At each front corner of a cleaning robot a sensor watches for stairs. It needs a mount that also looks finished from outside.

Datum: the middle of a flat, upright seat on the 3 mm cover, 351 above the floor.

- The seat is 44 wide and 66 high, with a 22 mm hole in its middle.
- The sensor is a plain barrel, 12 across and 24 long, put in from behind. It must look 25° below square to the seat, to meet the floor beyond the 720 mm that the robot needs to stop.
- A dark window, 2 mm thick, covers the sensor and should end flush. It may be up to 50 high.
- People and trolleys brush past, so nothing should stand out by more than 5.

The mount is wiped daily with detergent. 600 a year.

The slanted socket decides the process. In a mould it would need a sliding core, which 600 a year does not repay; laser-sintered PA12 makes it at no extra cost. The part is tumbled and painted.

Outside it is an oval rim, 42 × 64, standing 4 out and narrowing by 1 all round, so that things slide off. A recess of 28 × 50, 2 deep, takes the window flush.

Behind, a stem 21.5 across and 9 long centres the part in the cover's hole. Its play is 0.5, as sintering scatters by about 0.3: at 21.9, with a play of 0.1, some would not go in. Paint would add to the scatter, so the stem is masked and its socket plugged before painting. Through the stem runs this 12.3 mm socket, at 25°. From 347 above the floor that line lands at least 347/tan 25° = 744 mm away, just past the stopping distance.

The socket ends at a shoulder, where the hole narrows to 10. The barrel seats there, so neither its depth nor its angle needs setting. The line of sight starts 4 below the middle, which keeps the socket inside the stem: begun at the middle, it would break out through the stem's side at the rear.

The model, in build123d:

```python
"""Corner bezel. The seat lies on z = 0, its middle at the origin; z points outward and y up."""

from build123d import *

CORNER_SENSOR = (42, 64)
SENSOR_HOLE = 22
BEZEL_H = 4
WINDOW_T = 2
BEZEL_RIM = 7
BEZEL_STEM = 9
BARREL = 12
BARREL_L = 24
DROP_TILT = 25
DROP_AIM = -4
LENS_BACK = 4.5
ON, UNDER = (Align.CENTER, Align.CENTER, Align.MIN), (Align.CENTER, Align.CENTER, Align.MAX)
CUT = Mode.SUBTRACT


def outline(corners, grow=0):
    """A face through corners (u, v) or (u, v, radius)."""
    points = [c[:2] for c in corners]
    turn = sum(a[0] * b[1] - a[1] * b[0] for a, b in zip(points, points[1:] + points[:1]))
    with BuildSketch() as face:
        Polygon(*(points if turn > 0 else points[::-1]), align=None)
        for u, v, radius in (c for c in corners if len(c) > 2):
            fillet(face.vertices().sort_by_distance((u, v, 0))[0], radius)
        if grow:
            offset(amount=grow, kind=Kind.INTERSECTION)
    return face.sketch


def rounded(width, height, radius, at=(0, 0), turn=0):
    with BuildSketch() as face:
        with Locations(at):
            RectangleRounded(width, height, radius, rotation=turn)
    return face.sketch


def turned(corners):
    """A round piece about z, from the corners (r, z) of its half section."""
    with BuildPart() as part:
        with BuildSketch(Plane.XZ):
            add(outline(corners))
        revolve(axis=Axis.Z)
    return part.part


DROP_LENS = Pos(0, DROP_AIM, BEZEL_H - WINDOW_T) * Rot(DROP_TILT, 0, 0) * Pos(0, 0, -LENS_BACK)  # a drop sensor's face in its bezel


def oval(size, inset=0):
    width, height = size
    return rounded(width - 2 * inset, height - 2 * inset, min(size) / 2 - 1 - inset)


def sensor_stem(length=16):
    """It has 0.5 of play in the hole, for the scatter of sintering; no paint on it or in its socket."""
    return [(0, -length), (SENSOR_HOLE / 2 - 0.25, -length), (SENSOR_HOLE / 2 - 0.25, 0.05)]


size = CORNER_SENSOR

with BuildPart() as part:
    for z, inset in ((0.05, 0), (BEZEL_H, 1)):
        with BuildSketch(Plane.XY.offset(z)):
            add(oval(size, inset))
    loft(ruled=True)
    add(turned([*sensor_stem(BEZEL_STEM), (0, 0.05)]))
    with BuildSketch(Plane.XY.offset(BEZEL_H)):
        add(oval(size, BEZEL_RIM))
    extrude(amount=-WINDOW_T, mode=CUT)
    with Locations(DROP_LENS):
        Cylinder(BARREL / 2 - 1, BARREL_L, align=ON, mode=CUT)
        Cylinder(BARREL / 2 + 0.15, BARREL_L, align=UNDER, mode=CUT)

result = part.part
```
